The base of a robot thumb swings across the palm, driven by a worm. This is the toothed part on the base that the worm turns. Datum: the swing axis.
- Worm: case-hardened, polished steel, single start, right-handed, 7 mm pitch diameter, 1.575 mm lead. Its axis is square to the swing axis and 10.77 mm from it.
- Seat on the base: an oblong trunnion, 9.4 x 8.2 mm with 2.6 mm corners. With the thumb open, its 9.4 mm side is parallel to the worm.
- Swing: 105° in all, from 5° past open to 100° across the palm. 29 turns of the worm must make one full turn.
- Torque: 1 N m rated, 1.35 N m peak, in both directions. It must hold with the worm at rest.
- Opposite the worm, a wall stands 7 mm from the axis.
- Height along the axis: up to 4.1 mm, between the base's boss and the bracket under the sector.
- Greased, indoors. 200 a year.

At 7.27 mm pitch radius the peak torque puts 1.35 / 0.00727 = 186 N on very small teeth, so contact area matters most. The rim is throated and 4 mm wide, so that the teeth wrap 70° of the worm. I estimate 430 MPa on the flanks at 1 N m. At the peak that grows with the root of the load to 500 MPa, against 520 for centrifugally cast CuSn12Ni2. The sector must be made of that grade: plain phosphor bronze, CuSn12, takes only 425. Bronze is the right partner for the hard, polished worm.

A full wheel would be 8 mm in radius and would hit the wall at 7 mm. The teeth therefore span only 149°: the 105° of swing, and the rest for teeth in mesh at both ends. Elsewhere the hub is 6.5 mm in radius.

The blank is turned with its throat, milled, and hobbed with a cutter of the worm's own size. The oblong hole carries the torque by its shape; 0.1 mm of width is left for the bond.

The part in CadQuery (millimetres):

```python
"""Swing sector."""

import math
import cadquery as cq

BOND = 0.1
MODULE = 0.5
BACKLASH = 0.08
WORM_D = 7
WORM_LEAD = 1.575
HELIX = math.degrees(math.atan(WORM_LEAD / math.pi / WORM_D))
SECTOR_TEETH = 29
SECTOR_W = 4
SECTOR_HUB_R = 6.5
SECTOR_SPAN = (-19, 130)
TRUNNION = (9.4, 8.2, 2.6)
SWING_WORM_Y = round(WORM_D / 2 + MODULE * SECTOR_TEETH / 2 / math.cos(math.radians(HELIX)), 2)


def polar(radius, angle):
    return cq.Vector(radius * math.cos(math.radians(angle)), radius * math.sin(math.radians(angle)), 0)


def gear_outline(teeth, helix=0.0, shift=0.0):
    """Involute teeth of 20 degrees, one of them on +x; the cutter stands back by shift."""
    pitch = MODULE * teeth / 2 / math.cos(math.radians(helix))
    base, root, tip = pitch * math.cos(math.radians(20)), pitch - 1.25 * MODULE + shift, pitch + MODULE + 0.8 * shift + 0.04 * bool(helix)
    involute = lambda r: math.tan(a := math.acos(min(base / r, 1))) - a
    half = lambda r: math.degrees(math.pi / 2 / teeth + (shift * math.tan(math.radians(20)) - BACKLASH / 2) / pitch + involute(pitch) - involute(r) + (0.05 / root if r == root else 0))
    radii, edges = [root, (root + pitch + shift) / 2, pitch + shift, tip], []
    for k in range(teeth):
        at, step = k * 360 / teeth, 360 / teeth
        rise, fall = [polar(r, at - half(r)) for r in radii], [polar(r, at + half(r)) for r in radii[::-1]]
        flanks = [cq.Edge.makeSpline(points, parameters=[0, 1, 2, 3]) for points in (rise, fall)]
        edges += [flanks[0], cq.Edge.makeLine(rise[-1], fall[0]), flanks[1], cq.Edge.makeLine(fall[-1], polar(root, at + step - half(root)))]
    return cq.Wire.assembleEdges(edges)


SECTOR_R = SWING_WORM_Y - WORM_D / 2
SECTOR_RIM, THROAT_R = SECTOR_R + 1.5 * MODULE, WORM_D / 2 - MODULE


def throat(z):
    """How far the worm's flanks stand back from the sector, so far from its middle plane."""
    return math.hypot(WORM_D / 2, z) - WORM_D / 2


def make_sector_blank():
    """A hub with the part of a throated rim that carries teeth."""
    long, wide, corner = TRUNNION
    wedge = [(0, 0)] + [
        polar(radius, angle).toTuple()[:2]
        for radius, angle in ((20, SECTOR_SPAN[0]), (30, sum(SECTOR_SPAN) / 2), (20, SECTOR_SPAN[1]))
    ]
    rim = cq.Workplane("XY").circle(SECTOR_RIM).extrude(SECTOR_W / 2, both=True)
    hub = cq.Workplane("XY").circle(SECTOR_HUB_R).extrude(SECTOR_W / 2, both=True)
    socket = (
        cq.Workplane("XY")
        .box(wide + BOND, long + BOND, 2 * SECTOR_W)
        .edges("|Z")
        .fillet(corner + BOND / 2)
    )
    worm_path = (
        cq.Workplane("XZ")
        .moveTo(SWING_WORM_Y, 0)
        .circle(THROAT_R)
        .revolve(360, (0, 0, 0), (0, 1, 0))
        .rotate((0, 0, 0), (0, 0, 1), 180)
    )
    return (
        cq.Workplane("XY")
        .polyline(wedge)
        .close()
        .extrude(SECTOR_W / 2, both=True)
        .intersect(rim)
        .union(hub)
        .cut(socket)
        .cut(worm_path)
    )


twist = math.degrees(math.tan(math.radians(HELIX)) / SECTOR_R)
sections = [
    gear_outline(SECTOR_TEETH, HELIX, throat(z)).moved(cq.Location(cq.Vector(0, 0, z), cq.Vector(0, 0, 1), twist * z))
    for z in (k * SECTOR_W / 4 for k in range(-2, 3))
]

result = cq.Workplane(obj=cq.Solid.makeLoft(sections)).intersect(make_sector_blank())
```
